The plus pole of a button cell is its can, so a small instrument needs a contact that presses on the cell's side.

- Datum: the cell's axis and the circuit board's front face.
- The can is 11.6 mm in diameter. Its full diameter starts 1.65 mm above the board, and its top is at 6.15 mm.
- The contact joins the board round a point 7.6 mm to the right of the axis and 13 mm further up the board, where a peg of the case holds it down.
- Beside the can, the case leaves a 1 mm wide slot up to 3.85 mm above the board; higher up it is open.
- The cell is pushed straight down towards the board by hand. It must find its own way past the contact.
- Side force: 0.5 to 1.5 N, kept through many cell changes.
- 4,000 pieces a year, in a case that may see some oil.

A leaf standing straight up from the board would have only about 3 mm to bend in. Any useful deflection would then yield it. The spring is therefore a finger that runs sideways along the board, from the soldered foot to the cell.

The finger is 0.3 mm thick and 2.2 mm high, with 11 mm free between the foot and the point of contact. It is set 0.75 mm into the can's path: 3 × 110,000 × 0.00495/11³ × 0.75 = 0.9 N. The stress is 3 × 110,000 × 0.3 × 0.75/(2 × 11²) = 307 MPa, which calls for spring-hard phosphor bronze. Nickel plating protects the contact face.

The strip is cut away under the finger, so that it swings clear of the board. At its free end a 3 mm wide lip rises and flares outward. The lip's upper edge lies just outside the can, so the cell lands on a slope and pushes the finger aside. Foot, finger and lip come from one lasered blank with two bends.

The model, in CadQuery:

```python
"""Plus contact.

The origin lies 5.2 mm to the right of the cell's axis, 6.75 mm further up the board
and 0.15 mm in front of the board's face, at half the foot's thickness.
X points to the right, Y up the board and Z away from it.
"""

import math

import cadquery as cq

CELL_D = 11.6
CELL_T = 5.4
LEAF_T = 0.3
CONTACT_W = 4
TAB_L = 13
TAB_Z = (0.8, 3)
LIP_W = 3


def mid(span):
    return sum(span) / 2


def size(span):
    return span[1] - span[0]


def about(centre, width):
    return centre - width / 2, centre + width / 2


PLUS_PATH = [(4, 0), (0, 0), (0, 3.3), (0.9, 4.9)]  # the flared lip leads the cell in
PLUS_W = TAB_L + (CONTACT_W + LIP_W) / 2
PLUS_CUTS = (-PLUS_W / 2, PLUS_W / 2 - CONTACT_W), (LIP_W - PLUS_W / 2, PLUS_W / 2)  # beside the foot and beside the lip


def block(x, y, z):
    """Feature: a box over the spans x, y and z."""
    return cq.Workplane("XY").box(size(x), size(y), size(z)).translate((mid(x), mid(y), mid(z)))


def bent(path, t, width):
    """Feature: a strip along a centre line, with inner radii of twice its thickness."""
    foot, heel, knee, lip = path
    h = t / 2
    flare = math.atan2(lip[0] - knee[0], lip[1] - knee[1])
    mitre = h * math.tan(flare / 2)
    dx, dz = h * math.cos(flare), h * math.sin(flare)

    heel_out = (heel[0] - h, heel[1] - h)
    heel_in = (heel[0] + h, heel[1] + h)
    knee_out = (knee[0] - h, knee[1] + mitre)
    knee_in = (knee[0] + h, knee[1] - mitre)

    strip = (
        cq.Workplane("XZ")
        .polyline([
            (foot[0], foot[1] - h),
            heel_out,
            knee_out,
            (lip[0] - dx, lip[1] + dz),
            (lip[0] + dx, lip[1] - dz),
            knee_in,
            heel_in,
            (foot[0], foot[1] + h),
        ])
        .close()
        .extrude(width / 2, both=True)
    )
    for (x, z), r in ((heel_out, 3 * t), (heel_in, 2 * t), (knee_out, 3 * t), (knee_in, 2 * t)):
        strip = strip.edges(cq.selectors.NearestToPointSelector((x, 0, z))).fillet(r)
    return strip


contact = bent(PLUS_PATH, LEAF_T, PLUS_W)
for y, z in zip(PLUS_CUTS, ((-LEAF_T, TAB_Z[0]), (TAB_Z[1], CELL_T))):
    contact = contact.cut(block(about(0, CELL_D), y, z))

result = contact
```
